We need one sheet that builds all three packs of a magnet rotor, each 35 mm long. All dimensions are from the shaft axis.

The shaft is 50 mm across, with two opposite keys 14 mm wide whose tops stand at a radius of 28.5. The stator bore is 106 and the air gap 0.8. Each pack takes eight flat magnets, 32.5 wide, 5 thick and 34.8 long, buried and evenly spaced. To cancel cogging the packs must sit 2.5° apart magnetically on the same keys, and a fitter must see which way each pack goes on. Magnets are magnetised after assembly.

Speed reaches 2,200 rpm and torque 160 N m. A pack must be handled as one piece. The stator sheets, at least as many, each leave a 106 mm disc as scrap; use it if you can. 2.07 million sheets a year.

At 104.4 mm outside, the sheet fits in the stator's scrap disc with 0.8 mm to spare all round. So it is the same 0.5 mm M400-50A, stamped from that disc, and costs no extra steel.

The magnet pockets are 5.2 x 32.7, with air barriers at both ends. Rims of about 0.9 mm and ribs of about 1.7 mm between pockets keep leakage flux low. At 2,200 rpm magnet and pole cap pull about 5 N per mm of length, only 3 MPa in the ribs.

Keyways 2.5° apart would run into each other. I add one pole pitch, so the three pairs lie at 0° and ±47.5°, and the magnetic step is still 2.5°. One, two or three small holes above a keyway give its pack. Seen from the output end, one, two, three must run clockwise on every pack: pack 1 or 3 put on back to front still fits the keys, but steps 2.5° the wrong way. Eight half-sheared pegs, on a 39 mm radius, nearer the shaft than the pockets, lock the sheets into a pack. The first sheet of each pack is pierced at these eight places instead, so that the packs part in the die and no peg stands 0.3 mm out of the end.

The part in build123d (millimetres):

```python
"""Rotor lamination."""

import functools
import math
from build123d import *

SHEET_T = 0.5
STATOR_BORE = 106
INTERLOCKS = 8
INTERLOCK_D = 3
INTERLOCK_H = 0.3
ROTOR_INTERLOCK_R = 39
AIR_GAP = 0.8
POLES = 8
SKEW = 2.5
CORE_KEYS = (0, 180)  # two keys, opposite for balance
PACK_KEYWAYS = (360 / POLES + SKEW, 0, -360 / POLES - SKEW)  # a pair for each pack
MARK_D, MARK_R, MARK_PITCH = 2, 33, 4  # one, two or three holes over a keyway give the number of its pack
MAGNET_W, MAGNET_T, MAGNET_R, MAGNET_PLAY = 32.5, 5, 45.5, 0.2
BARRIER_TIP, BARRIER_STEP = 18.3, 1  # flux barriers beside each magnet
ROTOR_PLAY, KEY_PLAY = 0.04, 0.1  # sheets on shaft and keys, filled with retaining compound
CORE_KEY = (14, 9, 110, 5.5)
SEAT_D = 50
UP = (Align.CENTER, Align.CENTER, Align.MIN)


def polar(r, degrees):
    return r * math.cos(math.radians(degrees)), r * math.sin(math.radians(degrees))


def circle_of(r, count, first=45):
    return [polar(r, first + 360 / count * k) for k in range(count)]


ROTOR_INTERLOCKS = circle_of(ROTOR_INTERLOCK_R, INTERLOCKS)


def polygon(points, plane=Plane.XY):
    """A closed outline; a third number rounds that corner."""
    with BuildSketch(plane) as outline:
        with BuildLine():
            Polyline(*[p[:2] for p in points], close=True)
        make_face()
        for p in points:
            if len(p) > 2:
                fillet(outline.vertices().sort_by_distance((p[0], p[1], 0))[0], p[2])
    return outline.sketch


def keyway(key, d):
    """The cross-section of a hub's keyway on a seat d across, pointing along y."""
    width, height, _, depth = key
    half, top = (width + KEY_PLAY) / 2, d / 2 - depth + height + 0.3
    return polygon([(-half, 0), (half, 0), (half, top, 0.4), (-half, top, 0.4)])


def magnet_pocket():
    inner, outer, half = MAGNET_R - (MAGNET_T + MAGNET_PLAY) / 2, MAGNET_R + (MAGNET_T + MAGNET_PLAY) / 2, (MAGNET_W + MAGNET_PLAY) / 2
    side = [(outer, BARRIER_TIP, 0.5), (inner + BARRIER_STEP, half + BARRIER_STEP, 0.5), (inner + BARRIER_STEP, half), (inner, half)]
    return polygon([*side, *[(x, -y, *r) for x, y, *r in reversed(side)]])


@functools.cache
def rotor_outline():
    with BuildSketch() as outline:
        Circle(STATOR_BORE / 2 - AIR_GAP)
        Circle((SEAT_D + ROTOR_PLAY) / 2, mode=Mode.SUBTRACT)
        for number, angle in enumerate(PACK_KEYWAYS, 1):
            with PolarLocations(0, len(CORE_KEYS), angle):
                add(keyway(CORE_KEY, SEAT_D), mode=Mode.SUBTRACT)
                with Locations((0, MARK_R)), GridLocations(MARK_PITCH, 0, number, 1):
                    Circle(MARK_D / 2, mode=Mode.SUBTRACT)
        with PolarLocations(0, POLES):
            add(magnet_pocket(), mode=Mode.SUBTRACT)
    return outline.sketch


outline = rotor_outline()
interlocks = ROTOR_INTERLOCKS
first = False

with BuildPart() as sheet:
    extrude(outline, SHEET_T, dir=(0, 0, 1))
    with Locations(*interlocks):
        Cylinder(INTERLOCK_D / 2, SHEET_T if first else INTERLOCK_H, align=UP, mode=Mode.SUBTRACT)
        if not first:
            with Locations((0, 0, SHEET_T)):
                Cylinder(INTERLOCK_D / 2, INTERLOCK_H, align=UP)

result = sheet.part
```
